The turning shoulder of a bench robot arm has a service opening at the back, over its circuit board. Please design the lid.

Datum: the turret's upright axis is z, with z = 0 at its foot and x pointing forward. The housing is round: radius 69 mm at z = 90, 56 at 128, 30 at 152, closing at 158. In front it blends, with a 14 mm radius, into a level branch about 130 mm high centred on z = 87. The opening's plane passes through x = -32, z = 119 and faces back and up at 45 degrees. The lid should carry the housing's curve on without a step.

In that plane, measured up the slope from the point given, three M3 threads, 6 mm deep, lie at (-46, 0), (23, 40) and (23, -40). Drive and board end below the plane. The lid meets only hands, dust and knocks indoors, and comes off for service. 250 a year.

The lid carries no load, but its double curve has to match the housing, and 250 a year repeat the same shape. Moulded ABS suits that: it is tough against knocks and needs no paint.

The mould opens square to the rim. Seen that way, the skin leans inward by about 45 degrees at the top and bottom of the opening, so the shell draws off without slides. The wall is 2.5 mm.

At each thread a column, 10 mm across at the rim, runs up to the skin. A pocket from outside, 6.6 mm wide at its bottom, takes a 5.7 mm screw head and leaves a 2.5 mm floor with a 3.4 mm hole. The screw therefore clamps plastic right against the housing and does not bend the dome. Pockets and columns have 1.5 degrees of draft. An M3 × 8 screw reaches 5.5 mm into the 6 mm thread. At the lowest screw, though, the skin slopes away so soon that a cap head, 3 mm high, would stand about 0.9 mm proud at its lower edge. The screws are therefore M3 × 8 button heads (ISO 7380-1): at 5.7 mm across and 1.65 mm high they fit the pockets and stay below the skin. Their crowns lie 4.15 mm above the rim; at the head's lower edge, where the skin is only about 4 mm up, the head has already rounded down well below that.

The part in FreeCAD (millimetres):

```python
"""Turret cover. It lies on its rim: the origin is the point given in the opening's plane, x runs up the slope and z points square out of the plane."""

import math
import FreeCAD as App
import Part
from FreeCAD import Vector

M3 = 3
CLEAR = {M3: 3.4}
SEAM_GAP = 1
COVER_WALL, COVER_FLOOR, COVER_POCKET_D, COVER_BOSS_D, COVER_BOSS_H, DRAFT = 2.5, 2.5, 6.6, 10, 6, 1.5
TURRET = [(SEAM_GAP, 65.5), (45, 68.5), (90, 69), (128, 56), (152, 30), (158, 0)]
RIM = App.Placement(Vector(-32, 0, 119), App.Rotation(Vector(0, 1, 0), -45))
COVER_SCREWS = [(-46, 0), (23, 40), (23, -40)]


def barrel(rows, wall=0.0):
    """A smooth round body along z, less a wall. The last radius of 0 closes it in a dome."""

    def curve(points):
        spline = Part.BSplineCurve()
        spline.interpolate(Points=points, InitialTangent=(points[1] - points[0]).normalize(), FinalTangent=Vector(1, 0, 0))
        return spline

    points = [Vector(-radius, 0, z) for z, radius in rows]
    if wall:
        spline = curve(points)
        edge = spline.toShape()
        points = [point + Vector(0, 1, 0).cross(edge.tangentAt(knot)) * wall for point, knot in zip(points, spline.getKnots())]
    corners = [points[-1], Vector(0, 0, points[0].z), points[0]]
    outline = Part.Wire([curve(points).toShape()] + Part.makePolygon(corners).Edges)
    return Part.Face(outline).revolve(Vector(0, 0, 0), Vector(0, 0, 1), 360)


def cover_body(wall=0.0):
    body = barrel(TURRET, wall).transformed(RIM.inverse().toMatrix())
    return body.common(Part.makeCylinder(300, 300))


def screw_cones(d, low):
    height = 10 * COVER_BOSS_H
    top_r = d / 2 + height * math.tan(math.radians(DRAFT))
    return [Part.makeCone(d / 2, top_r, height, Vector(x, y, low)) for x, y in COVER_SCREWS]


def cover_room():
    return cover_body(COVER_WALL).cut(screw_cones(COVER_BOSS_D, -1))


def cover_outside():
    holes = [Part.makeCylinder(CLEAR[M3] / 2, COVER_FLOOR, Vector(x, y, 0)) for x, y in COVER_SCREWS]
    return cover_body().cut(screw_cones(COVER_POCKET_D, COVER_FLOOR)).cut(holes)


# held by M3 x 8 button heads, ISO 7380-1: a cap head would stand proud at the lowest screw
result = cover_outside().cut(cover_room())
Part.show(result)
```
